Four brackets carry a drone's battery box, 16 kg with its packs, between the landing legs; each grips a 20 mm aluminium strut that leans 20.5 degrees from upright, its top toward the box. Measured from a point on the strut's axis, the box's upright side lies 60.5 mm inboard, and it has four M4 threads, 34 mm apart along the box and 28 mm in height, centred 18 mm lower. A hard landing can reach 9 g, about 350 N down on each bracket, the strut must be replaceable and the box adjustable along it, and 2,000 brackets are needed a year, for outdoor use.

A leaning sleeve, an upright foot and the ribs between them would take many set-ups to mill, so the bracket is investment-cast in A356, then drilled, tapped and powder-coated.

The sleeve is 38 mm long with a 2.35 mm wall. It is slit along its whole outboard side, so it closes freely and its bore can stay as cast, 0.3 mm over the strut. Two M3 screws at about 1.2 kN each give 2 x 0.2 x 2,400 = 960 N of grip at a friction of 0.2.

The struts on the box's two sides lean toward each other, so for every 10 mm of height the feet come 10 x tan 20.5° = 3.7 mm nearer to the box on each side, and by themselves they fit it at one height only. That height is the box's highest: its upper edge, 127 mm above the point on the strut's axis, is only 60.5 - 127 x tan 20.5° - 10 / cos 20.5° = 2.3 mm from the strut. From there the box is set downward, with an anodised aluminium packing plate of the foot's outline and holes between each foot and the box. Plates of 2 mm let it down 2 / tan 20.5° = 5.3 mm and plates of 4 mm 10.7 mm, with M4 screws 12 or 16 mm long instead of 10. The designer of the battery leads is asked to make them 11 mm longer for this.

The load's lever of 60.5 mm makes 21 N m at the box. An upright web 4 mm thick takes it to a foot of 46 x 42 x 4 mm, and screws 28 mm apart in height share about 750 N; over a 4 mm packing plate the lever is 64.5 mm, which makes 23 N m and about 810 N. A level gusset, 2.5 mm thick, stiffens the foot sideways. All four screws go in from outside, on both sides of the strut.

The model, in CadQuery:

```python
"""Box bracket."""

import math
import cadquery as cq

M3_CLEAR, M4_CLEAR = 3.4, 4.5
CAST_SLIP = 0.3
SKID_Y = 358
LEG_LEAN = 20.5
STRUT_D = 20
FOOT_D = 34
FITTING_WALL, FITTING_SLIT, PINCH_W, PINCH_D = 2.5, 2.2, 12, 8.4
TEE_PINCH = 15.5
BRACKET_Z, BRACKET_L, BRACKET_PINCH, BRACKET_WEB = 505, 38, 9, 4
BRACKET_FOOT, BRACKET_FOOT_Z, BRACKET_BOLT = (46, 4, 42), -18, (17, 14)  # the screws go in from outside, on both sides of the strut


def strut_y(z):
    return SKID_Y - (z - FOOT_D / 2) * math.tan(math.radians(LEG_LEAN))


BOX_W = 230


def leaning(part):
    """z along a left strut, y outboard."""
    return part.rotate((0, 0, 0), (1, 0, 0), LEG_LEAN)


def pinch_holes(places):
    """An M3 pinch screw's way from each seat: clear as far as the slit, tapped beyond."""
    seats = [(TEE_PINCH, z) for z in places]
    clear = cq.Workplane("YZ").pushPoints(seats).circle(M3_CLEAR / 2).extrude(PINCH_W / 2)
    tapped = cq.Workplane("YZ").pushPoints(seats).circle(3 / 2).extrude(PINCH_W / 2, both=True)
    return leaning(clear.union(tapped))


def strut_ears(places):
    """Pinch ears on the outboard side of a sleeve."""
    ears = (
        cq.Workplane("YZ")
        .pushPoints([(TEE_PINCH * 0.75, z) for z in places])
        .slot2D(TEE_PINCH / 2 + PINCH_D, PINCH_D)
        .extrude(PINCH_W / 2, both=True)
    )
    return leaning(ears)


machined = True

# The foot's reach suits the box's highest place; packing plates between foot and box let it down
wall, places = BOX_W / 2 - strut_y(BRACKET_Z), (-BRACKET_PINCH, BRACKET_PINCH)
top, low = BRACKET_FOOT_Z + BRACKET_FOOT[2] / 2 - 2, BRACKET_FOOT_Z - BRACKET_FOOT[2] / 2 + 2

sleeve = leaning(cq.Workplane("XY").circle(STRUT_D / 2 + FITTING_WALL).extrude(BRACKET_L / 2, both=True))
web = (
    cq.Workplane("YZ")
    .polyline([(wall, top), (wall, low), (-20, -23), (-3, -18), (-6, -3), (-20, -8)])
    .close()
    .extrude(BRACKET_WEB / 2, both=True)
)
foot = (
    cq.Workplane("XY", origin=(0, wall, BRACKET_FOOT_Z))
    .box(*BRACKET_FOOT, centered=(True, False, True))
    .edges("|Y")
    .fillet(5)
)
gusset = [(BRACKET_FOOT[0] / 2 - 3, wall + BRACKET_FOOT[1]), (BRACKET_WEB, -3)]
gusset_plate = (
    cq.Workplane("XY", origin=(0, 0, BRACKET_FOOT_Z))
    .polyline([*gusset, *[(-x, y) for x, y in gusset[::-1]]])
    .close()
    .extrude(FITTING_WALL / 2, both=True)
)
bore = cq.Workplane("XY").circle((STRUT_D + CAST_SLIP) / 2).extrude(BRACKET_L, both=True)
slit = cq.Workplane("XY").box(FITTING_SLIT, BRACKET_L, 2 * BRACKET_L, centered=(True, False, True))

bracket = (
    sleeve.union(strut_ears(places))
    .union(web)
    .union(foot)
    .union(gusset_plate)
    .cut(leaning(bore))
    .cut(leaning(slit))
)
if machined:
    # From the foot's inner face, towards the box
    bolt_holes = (
        cq.Workplane("XZ", origin=(0, wall + BRACKET_FOOT[1], BRACKET_FOOT_Z))
        .rarray(2 * BRACKET_BOLT[0], 2 * BRACKET_BOLT[1], 2, 2)
        .circle(M4_CLEAR / 2)
        .extrude(BRACKET_FOOT[1])
    )
    bracket = bracket.cut(pinch_holes(places)).cut(bolt_holes)

result = bracket
```
